This is the load-bearing half of a robot's upper arm. The other half, a cover, closes it at the plane y = 0 and houses the cables, whose clips stand on posts on this half. z runs along the arm from the shoulder axis; both axes lie along y.

- Shoulder, z = 0: a reducer with a 110 mm spigot and twelve M5 screws on a 100 mm circle, in four groups of three, 16° apart, with the middle ones on the x and z directions. Its motor sits behind the same wall, inside the arm: 80 mm square, 70 mm pilot, four M6 on a 90 mm circle. The neighbouring link's face is at y = 77.
- Elbow, z = 450: a reducer of 110 mm outside diameter seats at y = 94, with twelve M4 screws on a 102 mm circle put in from outside. The elbow reaches y = 60 within 67 mm of its axis, and y = 58 beyond. Its stops sweep a radius of 80 mm and meet an M10 stop bolt that stands in this half.
- Peak torques: 433 N m at the shoulder, 178 N m at the elbow.
- Coolant splash. 150 a year.

Cutting this shape from solid would turn most of a 37 kg billet into chips. At 150 a year a sand casting in A356 is the better start, with 2 mm of stock on the machined faces and 1.2° of draft away from the open side.

Around the shoulder, a barrel of 87 mm radius takes the motor. Its 12 mm end wall has the reducer's 2 mm deep register on one side and the motor's pilot through it, so both are bored in one clamping. Its face at y = 75 leaves 2 mm to the next link.

At the elbow, a domed ear stands outside a throat of 83 mm radius, 3 mm clear of the stops. The reducer's screws sit in counterbores in the dome.

Between them runs a channel with 5 mm walls. Where it is about 99 mm deep and 63 mm wide, 433 N m gives roughly 17 MPa, so stiffness decides, not strength. Six M6 bosses and two pins join the cover.

The part in build123d (millimetres):

```python
"""Upper arm. J2 is the shoulder's axis and J3 the elbow's."""

import math
from functools import cache
from build123d import *

UPPER_ARM = 450
PITCH = {3: 0.5, 4: 0.7, 5: 0.8, 6: 1, 8: 1.25, 10: 1.5, 12: 1.75}
CLEAR = {3: 3.4, 4: 4.5, 5: 5.5, 6: 6.6, 8: 9, 10: 11}
SINK = {3: 6.5, 4: 8.5, 5: 10.5, 6: 11.5, 8: 15}
LEAD_IN, REGISTER, DRAFT = 0.5, 2, 1.2
SLOPE = math.tan(math.radians(DRAFT))
FIT = 0.02  # comes off the diameter of a hole into which a pin is pressed
MASTER, MASTER_DEEP, MASTER_GUIDE = 4.03, 5, 12  # the hole for a 4 mm pin that lines up two links to master their joint; its depth in the one link, and its length in the other
MOTOR = {
    80: dict(pilot=70, circle=90, screw=6, flange=8, shaft=19, reach=35, key=6, end=6, stator=74, brake=30, encoder=18, plug=12, plug_wide=32),
    60: dict(pilot=50, circle=70, screw=5, flange=7, shaft=14, reach=30, key=5, end=4, stator=62, brake=26, encoder=18, plug=10, plug_wide=24),
    40: dict(pilot=30, circle=46, screw=4, flange=5, shaft=8, reach=22, key=3, end=3, stator=54, brake=26, encoder=18, plug=7, plug_wide=12),
}
HAT = {
    32: dict(od=142, circle=132, count=12, screw=5, spline=110, spline_circle=100, spline_at=(-16, 0, 16), high=42, teeth=81, motor=80, wall=10, ring=118),
    25: dict(od=110, circle=102, count=12, screw=4, spline=85, spline_circle=77, spline_at=(-16, 0, 16), high=36, teeth=63, motor=60, wall=10, ring=88),
    14: dict(od=70, circle=64, count=8, screw=3, spline=50, spline_circle=44, spline_at=(-18, 18), high=22, teeth=35, motor=40, wall=8, ring=52),
}
STOCK = 2
STOP_BOLT = 18
J2_MASTER = (-76, -20)
SPARE_TAP = -15
EAR_SPOT_Y = 116
BARREL_R = 87
BARREL_HALF = 75
ARM_WALL = 5
BEAM_LEFT = [(20, 82, -66, 60, 22), (70, 77, -56, 60, 22), (120, 68, -50, 60, 23), (200, 53, -46, 63, 26), (260, 43, -46, 75, 27), (310, 36, -49, 93, 27), (360, 31, -56, 112, 26), (410, 30, -62, 122, 24), (450, 30, -64, 122, 26)]  # z, front, back, width, facet: its side runs out in the ear's face
BEAM_RIGHT = [(wide, 18) for wide in (64, 67, 72, 81, 90, 98, 104, 104, 102)]  # width, facet
EAR_IN, THROAT_R = 62, 83
EAR_LEFT = [(96, 72), (107, 68), (116, 58), (123, 40)]  # y, radius
EAR_RIGHT = [(92, 60), (101, 57), (108, 48), (112, 30)]
EAR_SCREW_Y, EAR_PLUGS, EAR_PADS = 104, [(0, 119, UPPER_ARM + z) for z in (-30, 30)], 18
ARM_BOSSES = [(-74, -22), (74, -22), (-38.5, 150), (52, 150), (-42, 335), (23, 335)]
ARM_PINS, PIN_DEEP, PIN_BOSS = [(36, 245), (-37, 260)], 13, 17  # the pins carry the shear that comes into the joint of the two halves when the whole arm turns on its base
ARM_CLIP = (18, -33, 215)
ARM_EARTH = (-33, 190)
J2_CLIP = (8, -71, 0)  # size, x and z of the clip for the J2 motor's cable
J3_MASTER = (-59, -16)
J3_BUFFER = (0, 22, UPPER_ARM - THROAT_R - 1)
ELBOW_HALF = 60
X, Y, Z = Vector(1, 0, 0), Vector(0, 1, 0), Vector(0, 0, 1)
UP, DOWN = (Align.CENTER, Align.CENTER, Align.MIN), (Align.CENTER, Align.CENTER, Align.MAX)
CUT = Mode.SUBTRACT


def point(way, at, u=0, v=0):
    """The point at that coordinate along the axis of way; u and v are the two other coordinates, in order."""
    return Vector(at, u, v) if way.X else Vector(u, at, v) if way.Y else Vector(u, v, at)


def around(centre, way, circle, angles):
    """Points of a bolt circle; angles is a list, or the number of evenly spaced points."""
    angles = [k * 360 / angles for k in range(angles)] if isinstance(angles, int) else angles
    return [Vector(centre) + point(way, 0, circle / 2 * math.cos(math.radians(a)), circle / 2 * math.sin(math.radians(a))) for a in angles]


def quartered(angles):
    return [a + 90 * k for k in range(4) for a in angles]


def seat(at, way):
    """A place whose z points along way."""
    return Location(Plane(Vector(at), x_dir=Y if abs(way.X) > 0.99 else X - way * way.X, z_dir=way))


def boss(points, way, d, long, mode=Mode.ADD):
    with Locations(*[seat(p, way) for p in points]):
        Cylinder(d / 2, long, align=UP, mode=mode)


def drill(points, way, d, depth):
    """Holes into a face that looks along way."""
    boss(points, -way, d, depth, CUT)


def bore(at, way, d, depth):
    """A seat with a lead-in."""
    drill([at], way, d, depth)
    with Locations(seat(at, way)):
        Cone(d / 2, d / 2 + LEAD_IN, LEAD_IN, align=DOWN, mode=CUT)


def tap(points, way, m, depth):
    """Blind threads, drilled three pitches deeper."""
    drill(points, way, m, depth)
    drill(points, way, m - PITCH[m], depth + 3 * PITCH[m])


def spot_tap(points, way, m):
    """Blind threads in a sloping face; the points lie on their spot faces."""
    boss(points, way, m + 3, 10, CUT)
    tap(points, way, m, 2 * m)


def sink(points, way, m, grip, above):
    """Counterbored holes; the points are where the heads bear."""
    drill(points, way, CLEAR[m], grip)
    boss(points, way, SINK[m], above, CUT)


def block(x, y, z, mode=Mode.ADD):
    with Locations((min(x), min(y), min(z))):
        Box(abs(x[1] - x[0]), abs(y[1] - y[0]), abs(z[1] - z[0]), align=Align.MIN, mode=mode)


def across(way, at):
    """The sketch plane square to way, with the coordinates that point() uses."""
    return Plane.YZ.offset(at) if way.X else Plane.XZ.offset(-at) if way.Y else Plane.XY.offset(at)


def prism(sketch, way, start, end, mode=Mode.ADD):
    extrude(across(way, start) * sketch, amount=abs(end - start), dir=point(way, 1 if end > start else -1), mode=mode)


def tapered(sketch, way, start, end, mode=Mode.ADD):
    """A prism that narrows from start to end, with draft."""
    extrude(across(way, start) * sketch, amount=abs(end - start), dir=point(way, 1 if end > start else -1), taper=DRAFT, mode=mode)


def peg(points, way, d, long, mode=Mode.ADD):
    """A round boss or hole that widens along way, with draft."""
    with Locations(*[seat(p, way) for p in points]):
        Cone(d / 2, d / 2 + long * SLOPE, long, align=UP, mode=mode)


def panel(u, v, r=0):
    """A rectangle between two pairs of coordinates, with round corners."""
    with BuildSketch() as s:
        with Locations((sum(u) / 2, sum(v) / 2)):
            Rectangle(abs(u[1] - u[0]), abs(v[1] - v[0]))
        if r:
            fillet(s.vertices(), r)
    return s.sketch


def outline(*corners):
    """A polygon; a corner with a third number is rounded to that radius."""
    area = sum(a[0] * b[1] - a[1] * b[0] for a, b in zip(corners, corners[1:] + corners[:1]))
    with BuildSketch() as s:
        Polygon(*[c[:2] for c in (corners if area > 0 else corners[::-1])], align=None)
        for c in corners:
            if len(c) > 2:
                fillet(s.vertices().sort_by_distance((*c[:2], 0))[0], c[2])
    return s.sketch


def slots(spots, travel, d, angle=0):
    with BuildSketch() as s:
        with Locations(*spots):
            SlotCenterToCenter(travel, d, rotation=angle)
    return s.sketch


def guide(at, way, long):
    """A mastering hole from a face that looks along way, with the way in for its pin."""
    drill([at], way, MASTER, MASTER_GUIDE)
    drill([Vector(at) - way * MASTER_GUIDE], way, CLEAR[6], long)


def motor_holes(side, at=(0, 0, 0), way=Z):
    return around(at, way, MOTOR[side]["circle"], quartered([45]))


def spline_holes(size, at=(0, 0, 0), way=Z):
    return around(at, way, HAT[size]["spline_circle"], quartered(HAT[size]["spline_at"]))


def race_holes(size, at, way=Z):
    return around(at, way, HAT[size]["circle"], HAT[size]["count"])


J2_SPLINE = BARREL_HALF - REGISTER
J3_SPLINE = ELBOW_HALF - REGISTER
J3_SEAT = J3_SPLINE + HAT[25]["high"]
J3_AT = Vector(0, 0, UPPER_ARM)


@cache
def beam(side, inset=0, start=0):
    """One half of the waisted beam, faceted at its corners."""
    sections = []
    for (z, front, back, *left), right in zip(BEAM_LEFT, BEAM_RIGHT):
        wide, facet = left if side > 0 else right
        f, b, w, c, r = front - inset, back + inset, wide - inset, facet - 0.6 * inset, 13 - inset
        lean = (w - c - start) * SLOPE
        corners = [(f + lean, start), (f, w - c, r), (f - 1.25 * c, w, r), (b + c, w, r), (b, w - 1.1 * c, r), (b - lean, start)]
        sections.append(Plane.XY.offset(z) * outline(*[(x, side * y, *r) for x, y, *r in corners]))
    with BuildPart() as p:
        loft(sections)
    return p.part


@cache
def ear(side, inset=0, start=EAR_IN):
    """The domed end of the upper arm, round J3."""
    rows = [(r - inset, side * (y - inset * k / 3)) for k, (y, r) in enumerate(EAR_LEFT if side > 0 else EAR_RIGHT)]
    with BuildPart() as p:
        with BuildSketch(Plane.XY.offset(UPPER_ARM)):
            with BuildLine():
                Spline(*rows, tangents=[(-SLOPE, side), (-1, 0.25 * side)])
                Polyline(rows[-1], (0, rows[-1][1]), (0, side * start), (rows[0][0] + (abs(rows[0][1]) - start) * SLOPE, side * start), rows[0])
            make_face()
        revolve(axis=Axis(J3_AT, Y))
    return p.part


@cache
def upper_arm_outside():
    with BuildPart() as p:
        add(beam(1, 0, -STOCK))
        boss([J3_AT + Y * (EAR_IN - STOCK)], -Y, 2 * THROAT_R, 80, CUT)
        peg([(0, BARREL_HALF + STOCK, 0)], -Y, 2 * BARREL_R - 1, BARREL_HALF + 2 * STOCK)
        add(ear(1, 0, EAR_IN - STOCK))
        top = EAR_LEFT[-1][0]
        for side in (-1, 1):
            tapered(slots([(side * EAR_PADS, UPPER_ARM)], 30, 10.5, 90), Y, top - 2, top + 4)  # a pad for a user's bracket
            tapered(panel((side * 38, side * 59 + 4 * (side < 0)), (60, 90), 4), Y, -STOCK, BARREL_HALF - 6)  # a lug beside the barrel
    return p.part


@cache
def upper_arm_room():
    seat_y = J2_SPLINE - HAT[32]["wall"]
    with BuildPart() as p:
        add(beam(1, ARM_WALL, -30))
        boss([J3_AT + Y * (EAR_IN + ARM_WALL)], -Y, 2 * (THROAT_R + ARM_WALL), 120, CUT)
        boss([J3_AT], Y, HAT[25]["od"] + 16, 130, CUT)
        boss([(0, -30, 0)], Y, 2 * (BARREL_R - ARM_WALL), 30 + seat_y + 5)
        boss([(0, seat_y - STOCK, 0)], Y, 120, 20, CUT)  # pad for the motor
        boss([(0, 0, 0)], Y, MOTOR[80]["pilot"] - 2 * STOCK, 105)
        boss(upright(ARM_BOSSES, -STOCK), Y, 18, 26, CUT)
        boss(upright(ARM_PINS, -STOCK), Y, 19, PIN_BOSS + STOCK, CUT)
        boss([(J2_MASTER[0], seat_y + 6, J2_MASTER[1])], -Y, 14, 5, CUT)
        prism(slots([(x - 5, z) for x, z in (ARM_CLIP[1:], J2_CLIP[1:], ARM_EARTH)], 10, 14), Y, -STOCK, 18, CUT)
        boss([J3_BUFFER], -Z, 22, 13, CUT)
    return p.part


@cache
def ear_room():
    """With the throat in which the elbow turns."""
    with BuildPart() as p:
        boss([J3_AT + Y * (EAR_IN - STOCK)], -Y, 2 * THROAT_R, 90)
        boss([J3_BUFFER], Z, STOP_BOLT + 3, 3)
        boss([J3_AT + Y * 30], Y, HAT[25]["od"] - 2 * STOCK, J3_SEAT - STOCK - 30)
        boss([J3_AT + Y * 30], Y, 78, 79)  # grease room
    return p.part


def hat_seat(size, face):
    """A hat unit's register in a wall that looks along y, with its motor's pilot and threads."""
    h = HAT[size]
    m, at = MOTOR[h["motor"]], (0, face - REGISTER, 0)
    bore((0, face, 0), Y, h["spline"], REGISTER)
    drill([at], Y, m["pilot"], h["wall"])
    drill(spline_holes(size, at, Y), Y, CLEAR[h["screw"]], h["wall"])
    drill(motor_holes(h["motor"], at, Y), Y, m["screw"], h["wall"])


def upright(spots, y):
    return [(x, y, z) for x, z in spots]


with BuildPart() as p:
    add(upper_arm_outside())
    add([upper_arm_room(), ear_room()], mode=CUT)
    block((-100, 100), (-10, 0), (-100, 400), CUT)
    boss([(0, J2_SPLINE - HAT[32]["wall"], 0)], -Y, 124, 4, CUT)
    boss([(0, BARREL_HALF, 0)], Y, 2 * BARREL_R + 4, 4, CUT)
    hat_seat(32, BARREL_HALF)
    drill(upright([J2_MASTER], BARREL_HALF), Y, MASTER, MASTER_DEEP)
    tap(upright(ARM_BOSSES, 0), -Y, 6, 17)
    drill(upright(ARM_PINS, 0), -Y, 8 - FIT, PIN_DEEP)
    tap(upright([ARM_CLIP[1:], J2_CLIP[1:]], 0), -Y, 4, 11)
    tap(upright([ARM_EARTH], 0), -Y, 5, 9)
    boss([J3_AT + Y * EAR_IN], -Y, 2 * EAR_LEFT[0][1] + 4, 4, CUT)
    bore(J3_AT + Y * EAR_IN, -Y, HAT[25]["od"], J3_SEAT - EAR_IN)
    sink(race_holes(25, J3_AT + Y * EAR_SCREW_Y, Y), Y, 4, EAR_SCREW_Y - J3_SEAT, 25)
    guide(J3_AT + (J3_MASTER[0], EAR_IN, J3_MASTER[1]), -Y, 55)
    spot_tap(around(J3_AT + Y * EAR_SPOT_Y, Y, HAT[25]["circle"] + 6, [SPARE_TAP]), Y, 4)
    boss(EAR_PLUGS, Y, 11.5, 10, CUT)
    drill(EAR_PLUGS, Y, 6, 11)
    tap([(x, EAR_LEFT[-1][0] + 4, UPPER_ARM + z) for x in (-EAR_PADS, EAR_PADS) for z in (-14, 14)], Y, 4, 7)
    drill([J3_BUFFER], Z, 10, 13)

result = p.part
```
